Two covers close the sides of a robot's wrist, one over a belt drive, the other over a cable drum; 1,600 are needed a year, and one shape should serve both sides. The fork's face is an oval round two axes 162.5 mm apart, with radii of 75 and 64 mm. Six M4 threads lie 6.5 mm inside its edge, three round each end. Out of the face stand the drum, 68 mm across and 9 mm high at the larger end, and a 36 mm pulley, 6 mm high at the smaller. A foam gasket 1.5 mm thick lies on the rim and should be squeezed by a third. The wrist enters moulds 260 mm apart and is itself 200 wide, so 30 mm is free on each side. Release agent splashes it.

1,600 equal covers a year justify an injection mould, and ABS is strong enough for a part that carries no load. But solvents and oils in a release agent can crack ABS where a screw keeps it under stress. Before the mould is cut, a screwed-down sample of ABS must stand the agent in use; if it cracks, the cover needs PBT, and a mould cut for PBT's greater shrinkage. The oval is symmetrical about its long axis, so the same moulding fits either side.

The cover is 14 mm high with 3 mm walls. Standing 1 mm off the fork, it has 12 mm of room inside, which clears the drum by 3 mm. Its outer edge is rounded by 8 mm, so it slides off a mould edge instead of catching.

Each screw sits in a pocket that opens toward the rim, on a 4 mm floor, so the heads stay below the outer face. Under each hole a collar stands 1 mm proud and rests on the metal. It sets the squeeze of the 1.5 mm foam and keeps the screw's force out of the gasket, as long as the screw is tightened to no more than 0.3 N m. That puts about 375 N on the collar's 20 mm², or 18 MPa. The 3 N m usual for an M4 screw of class 8.8 would put over 180 MPa on it and crush it, as ABS yields at about 40 MPa.

The model, in CadQuery:

```python
"""Wrist cover."""

import math
import cadquery as cq

CLEAR = {3: 3.4, 4: 4.5, 5: 5.5, 6: 6.6, 8: 9, 10: 11, 12: 13.5}
COVER_WALL, COVER_FLOOR = 3, 4
COVER_ROUND = COVER_WALL / 2
BELT_TEETH = 85
BELT_PITCH = 5
PULLEY_TEETH = 20
BELT_CENTRES = (BELT_TEETH - PULLEY_TEETH) * BELT_PITCH / 2
OVAL = [(0, 0, 75), (BELT_CENTRES, 0, 64)]
OVAL_EDGE = 6.5
OVAL_SCREWS = [(x + a * (r - OVAL_EDGE), b * (r - OVAL_EDGE)) for (x, z, r), end in zip(OVAL, (-1, 1)) for a, b in ((end, 0), (0, 1), (0, -1))]
WRIST_COVER_HIGH = 14
COLLAR_D = 6.8
COLLAR_HIGH = 1


def outline(circles, at, inset=0):
    """The line stretched round two circles (u, v, radius) at height at, taken anticlockwise."""
    (u1, v1, r1), (u2, v2, r2) = circles
    way = math.atan2(v2 - v1, u2 - u1)
    lean = math.acos((r1 - r2) / math.hypot(u2 - u1, v2 - v1))

    def point(circle, angle):
        u, v, r = circle
        return (u + (r - inset) * math.cos(angle), v + (r - inset) * math.sin(angle))

    first, second = circles
    return (
        cq.Workplane("XY", origin=(0, 0, at))
        .moveTo(*point(first, way + lean))
        .threePointArc(point(first, way + math.pi), point(first, way - lean))
        .lineTo(*point(second, way - lean))
        .threePointArc(point(second, way), point(second, way + lean))
        .close()
        .val()
    )


def slab(circles, *levels):
    """An outline drawn up through levels, each (place, inset for draft)."""
    wires = [outline(circles, at, inset) for at, inset in levels]
    return cq.Workplane(obj=cq.Solid.makeLoft(wires, True))


def cover_forms(outside, inside, screws, r, high, floor_round):
    """The outer and inner form of a cover whose screws sit in pockets that open toward its edge."""
    for u, v in screws:
        du, dv = u - min(max(u, 0), BELT_CENTRES), v
        reach = 20 / math.hypot(du, dv)
        circles = [(u, v, r), (u + du * reach, v + dv * reach, r + 3)]
        pocket = slab(circles, (COVER_FLOOR, 0), (high, -high / 30)).faces("<Z").edges().fillet(floor_round)
        boss = slab(circles, (-2, -COVER_WALL + 0.4), (high, -COVER_WALL - high / 30))
        outside = outside.cut(pocket)
        inside = inside.cut(boss)

    def round_boss(edge):
        """Whether edge bounds a boss wall; the full-height lines within the wall are smooth."""
        c = edge.Center()
        near = min(math.hypot(c.x - u, c.y - v) for u, v in screws) < 15
        return near and edge.BoundingBox().zlen < 10

    return outside, inside.edges().filter(round_boss).fillet(COVER_ROUND)


def wrist_cover_forms():
    outside = slab(OVAL, (0, 0), (2, 0.04), (WRIST_COVER_HIGH, 2)).faces(">Z").edges().fillet(8)
    inside = (
        slab(OVAL, (-1, COVER_WALL), (WRIST_COVER_HIGH - COVER_WALL, COVER_WALL + 1.6))
        .faces(">Z").edges().fillet(5)
    )
    outside, inside = cover_forms(outside, inside, OVAL_SCREWS, 4.2, WRIST_COVER_HIGH + 1, 0.5)
    collars = cq.Workplane("XY").pushPoints(OVAL_SCREWS).circle(COLLAR_D / 2).extrude(-COLLAR_HIGH)
    return outside.union(collars), inside


forms = wrist_cover_forms()
screws = OVAL_SCREWS
size = 4

holes = (
    cq.Workplane("XY", origin=(0, 0, -2))
    .pushPoints(screws)
    .circle(CLEAR[size] / 2)
    .extrude(COVER_FLOOR + 3)
)

result = forms[0].cut(forms[1]).cut(holes)
```
